A carriage finds its home position when a thin blade on it enters a slotted optical sensor. Please draw the blade.

Datum: a point on the carriage's end face above the middle of a guide rail; x away from the carriage, y across, z up. The end face has M3 threads at y 8 and 14.5, z 0. The sensor's slot is 5 mm wide, centred on y 0 and open at the top; its walls reach up to z −4. At the end of travel its light beam stands at x 12. The blade must dip at least 3 mm into the slot and must block the beam shortly before the end of travel. On its way it passes along the rail, whose top is at z −8.5.

No load but its own acceleration. Dry, indoor. 1200 a year.

A bent strip of 1 mm galvanised sheet is enough: stiff at this length, opaque, and in need of no further finish after tumbling. It is cut by laser and bent once.

One leg, 6.4 mm wide, lies on the carriage's end face with two 3.4 mm holes, so it cannot swing round. The other stands out 15 mm along y = 0, with 2 mm of air on each side in the slot. Its underside stays at z −3.2, above the sensor's walls.

Only the outer 8 mm, from x 7 to 15, hangs down as the blade. It ends at z −7.5: that dips 3.5 mm into the slot and still passes 1 mm above the rail. Its front edge reaches the beam 3 mm before the end of travel, and the blade keeps blocking it until 5 mm past.

The model, in FreeCAD:

```python
"""Home flag."""

import FreeCAD as App
import Part
from FreeCAD import Vector
import math

CLEARANCE = {3: 3.4, 4: 4.5, 5: 5.5, 6: 6.6, 8: 9}  # ISO 273 medium
FLAG_SCREWS = (8, 14.5)
UP = Vector(0, 0, 1)
RIGHT = Vector(1, 0, 0)


def block(x0, x1, y0, y1, z0, z1):
    return Part.makeBox(x1 - x0, y1 - y0, z1 - z0, Vector(x0, y0, z0))


def folded(height, length, y0, t, z0, z1):
    """An L-shaped strip of thickness t, with bend radii t inside and 2 * t outside."""
    centre = Vector(2 * t, y0 + 2 * t, z0)
    diagonal = Vector(-math.sqrt(0.5), -math.sqrt(0.5), 0)
    outer = [Vector(0, centre.y, z0), centre + diagonal * (2 * t), Vector(centre.x, y0, z0)]
    inner = [Vector(centre.x, y0 + t, z0), centre + diagonal * t, Vector(t, centre.y, z0)]
    ends = [
        Vector(length, y0, z0),
        Vector(length, y0 + t, z0),
        Vector(t, height, z0),
        Vector(0, height, z0),
    ]
    section = Part.Wire([
        Part.Arc(*outer).toShape(),
        Part.makeLine(outer[2], ends[0]),
        Part.makeLine(ends[0], ends[1]),
        Part.makeLine(ends[1], inner[0]),
        Part.Arc(*inner).toShape(),
        Part.makeLine(inner[2], ends[2]),
        Part.makeLine(ends[2], ends[3]),
        Part.makeLine(ends[3], outer[0]),
    ])
    return Part.Face(section).extrude(UP * (z1 - z0))


flag = folded(18, 15, -0.5, 1, -3.2, 3.2)
flag = flag.fuse(block(7, 15, -0.5, 0.5, -7.5, 0)).removeSplitter()
for v in FLAG_SCREWS:
    flag = flag.cut(Part.makeCylinder(CLEARANCE[3] / 2, 1, Vector(0, v, 0), RIGHT))

result = flag
Part.show(result)
```
